An idler pulley at the end of a hollow aluminium beam needs a fixed axle. The idler has its own ball bearings and a hub of 15 mm bore that nearly fills the 50 mm between the beam's walls. These walls are 12 and 5 mm thick, 67 mm over their outer faces, with 15 mm reamed holes in line. Two belt strands pull the idler sideways with up to 1.3 kN each, midway between the walls. The axle is pushed in from one side and must come out again when the idler is changed; a cover stands 6.5 mm beyond one outer face. 200 are made a year.

The axle stands still, so it needs strength and a clean sliding fit, not a running surface. I turn it from stainless 420, then harden and grind it to 14.97 mm. That leaves 0.03 mm in the reamed holes, so it pushes in and out by hand, and the hard surface is not scored by the hub.

Treating the belts' 2.6 kN as a point load on a 58.5 mm span gives 38 N m, or about 115 MPa at 15 mm diameter. That is far below what the hardened steel bears.

A circlip outside each wall keeps the axle in place and comes off for service. The grooves are 1.1 mm wide and 14.3 mm in diameter, and begin 0.3 mm beyond the walls, so the clips go on without force. The axle is 75 mm long, 4 mm past each face: enough metal behind the grooves, and clear of the cover.

The part in CadQuery (millimetres):

```python
"""Kick axle."""

import cadquery as cq

DECK_FAR = 162
KICK_BEAM_Y = (95, DECK_FAR)
KICK_AXLE_D, KICK_AXLE_GROOVE, KICK_AXLE_PLAY = 15, 14.3, 0.3


def grooved_pin(d, length, groove_d, groove_w, groove_at):
    """A pin with a circlip groove at each side, groove_at from its origin."""
    end = length / 2
    half = [
        (d / 2, groove_at),
        (groove_d / 2, groove_at),
        (groove_d / 2, groove_at + groove_w),
        (d / 2, groove_at + groove_w),
        (d / 2, end - 0.5),
        (d / 2 - 0.5, end),
        (0, end),
    ]
    return (
        cq.Workplane("XZ")
        .polyline(half + [(r, -z) for r, z in half[::-1]])
        .close()
        .revolve(360, (0, 0), (0, 1))
    )


width = KICK_BEAM_Y[1] - KICK_BEAM_Y[0]
result = grooved_pin(KICK_AXLE_D - 0.03, width + 8, KICK_AXLE_GROOVE, 1.1, width / 2 + KICK_AXLE_PLAY)
```
